- Needed: 4,800 a year, four to a lathe chuck, each moved alone by its own screw.
- Job: grip round work of 20 to 250 mm from outside and bores of 100 to 240 mm from inside, with 16 kN at up to 38 mm above the chuck's face.
- Guide (depths from the face): a radial way 32 mm wide with a 5 mm rib on each wall from 7 to 19 mm deep; floor at 32.5 mm.
- Drive: a left-hand Tr 32 x 6 screw, 31.9 mm over its crests, axis 40 mm deep, from radius 45 to 145. It pushes with up to 29 kN. A 14 mm gap in its thread is centred on radius 106.
- The jaw enters from the rim, at radius 150. Its inner end works between radius 7 and 67, where the other three jaws come in at 90°.
- Room: 57 mm above the face; 190 mm from the axis.
- Chips, coolant, scant grease.

One jaw has to serve outside and inside work, so I make it reversible: 102 mm long, with guide grooves right through and the nut centred.

Three treads, 10, 25 and 40 mm above the face, give two concave, serrated risers. The ends are bevelled at 45° to 13 mm wide, so four jaws close to 14 mm without touching. Each lower tread has a pad standing 0.5 mm proud beside its riser, so only the pad needs grinding true.

The underside is a half nut, 78 mm long. With 52 mm in mesh it has about 730 mm² of flank, or 40 MPa at 29 kN. The last 12 mm at each end has no teeth, so the jaw is on its ribs before it meets the screw.

Sliding with little grease calls for a hard skin on a tough core: 20MnCr5, case-hardened and ground. At 4,800 a year the stepped blank is worth forging dies.

CAD program (CadQuery, mm):

```python
"""Jaw."""

from math import radians, sqrt, tan
import cadquery as cq

way_w = 32
waist_w = 22
rib_top = -7
rib_bottom = -19
thread_d = 32
pitch = 6
root_w = 2.1
flank = 15
nut_d, nut_root_d = thread_d - pitch, thread_d + 1
screw_z = -40
jaw_l, jaw_base, tip_w, jaw_edge, jaw_play = 102, -32, 13, 1.5, 0.08
jaw_w = way_w - jaw_play
treads = (10, 25, 40)
arc_centre, riser_radii, pad_radii, pad_h = -40, (77, 111), (57, 92), 0.5
riser_corners = [arc_centre + sqrt(r ** 2 - jaw_w ** 2 / 4) for r in riser_radii]
run_out, run_out_r = 2.2, 1.8  # the treads' chamfers end short of the risers
tooth_angle, riser_grooves = 60, ((0.2, 4), (6, 2), (10, 2))  # height over the tread, width
tip_first, tip_pitch, tip_groove = -15, 8, 1.6
groove_floor = waist_w / 2 - 0.3
nut_end, nut_end_d = 2 * pitch, 34  # no teeth under the tips: the jaw is on its ribs before it meets the screw


def thread_groove(root_r, open_r, turns):
    """A length of the trapezoidal groove about z, whose middle crosses +x at z = 0."""
    half = root_w / 2 + abs(open_r - root_r) * tan(radians(flank))
    helix = cq.Wire.makeHelix(pitch, pitch * turns, root_r, lefthand=True)
    return (
        cq.Workplane("XZ")
        .polyline([(root_r, -root_w / 2), (open_r, -half), (open_r, half), (root_r, root_w / 2)])
        .close()
        .sweep(helix, isFrenet=True)
        .rotate((0, 0, 0), (0, 0, 1), 180 * turns)
        .translate((0, 0, -pitch * turns / 2))
    )


def jaw_outline(stock=0):
    """The jaw's plan, anticlockwise from the low end, with grinding stock on sides and tips."""
    side, bevel = jaw_w / 2 + stock, (jaw_w - tip_w) / 2
    half = [(-stock, stock - tip_w / 2), (bevel + stock, -side), (jaw_l - bevel - stock, -side), (jaw_l + stock, stock - tip_w / 2)]
    return half + [(x, -y) for x, y in reversed(half)]


def jaw_level(top):
    """The jaw's full plan, from its base up to a tread."""
    return cq.Workplane("XY", origin=(0, 0, jaw_base)).polyline(jaw_outline()).close().extrude(top - jaw_base)


def tip_grooves(top):
    return range(tip_first, top - tip_pitch // 2, tip_pitch)


groove = thread_groove(nut_root_d / 2, nut_d / 2 - 0.5, 0.5)

# Three levels, the upper two each behind a concave riser
jaw = jaw_level(treads[0]).faces(">Z").edges().chamfer(jaw_edge)
for top, riser in zip(treads[1:], riser_radii):
    front = cq.Workplane("XY", origin=(arc_centre, 0, jaw_base)).circle(riser).extrude(top - jaw_base)
    jaw = jaw.union(jaw_level(top).cut(front)).faces(">Z").edges().chamfer(jaw_edge)
for x, tread in zip(riser_corners, treads):
    jaw = jaw.union(
        cq.Workplane("XY", origin=(x - run_out, 0, tread - jaw_edge))
        .box(2 * run_out, jaw_w, jaw_edge, centered=(False, True, False))
    )
    for side in (-1, 1):
        y = side * (jaw_w / 2 + run_out_r - jaw_edge)
        jaw = jaw.cut(cq.Solid.makeCone(0, run_out_r, run_out_r, cq.Vector(x - run_out, y, tread - run_out_r)))

# Treads relieved in front of their pads; risers undercut and serrated
for tread, pad, riser in zip(treads, pad_radii, riser_radii):
    jaw = jaw.cut(cq.Workplane("XY", origin=(arc_centre, 0, tread - pad_h)).circle(pad).extrude(pad_h))
    for height, width in riser_grooves:
        jaw = jaw.cut(
            cq.Solid.makeCone(
                riser + width / tan(radians(tooth_angle)), riser, width, cq.Vector(arc_centre, 0, tread + height)
            )
        )

# Cross grooves in both tips
jaw = jaw.cut(
    cq.Workplane("XZ")
    .pushPoints([(x, z) for x, top in ((0, treads[0]), (jaw_l, treads[-1])) for z in tip_grooves(top)])
    .polygon(4, 2 * tip_groove)
    .extrude(jaw_w, both=True)
)

# Guide grooves and the half nut
jaw = jaw.cut(
    cq.Workplane("YZ", origin=(0, 0, (rib_top + rib_bottom) / 2))
    .pushPoints([(-groove_floor - jaw_w / 2, 0), (groove_floor + jaw_w / 2, 0)])
    .rect(jaw_w, rib_top - rib_bottom + jaw_play)
    .extrude(jaw_l)
)
jaw = jaw.cut(cq.Workplane("YZ", origin=(0, 0, screw_z)).circle(nut_d / 2).extrude(jaw_l))
teeth = [
    groove.val().moved(cq.Location(cq.Plane(origin=(x, 0, screw_z), xDir=(0, 0, 1), normal=(1, 0, 0))))
    for x in range(nut_end, jaw_l - nut_end + 1, pitch)
]
jaw = jaw.cut(cq.Workplane("XY").newObject(teeth))
for x in (0, jaw_l):
    jaw = jaw.cut(cq.Workplane("YZ", origin=(x, 0, screw_z)).circle(nut_end_d / 2).extrude(nut_end, both=True))

result = jaw
```
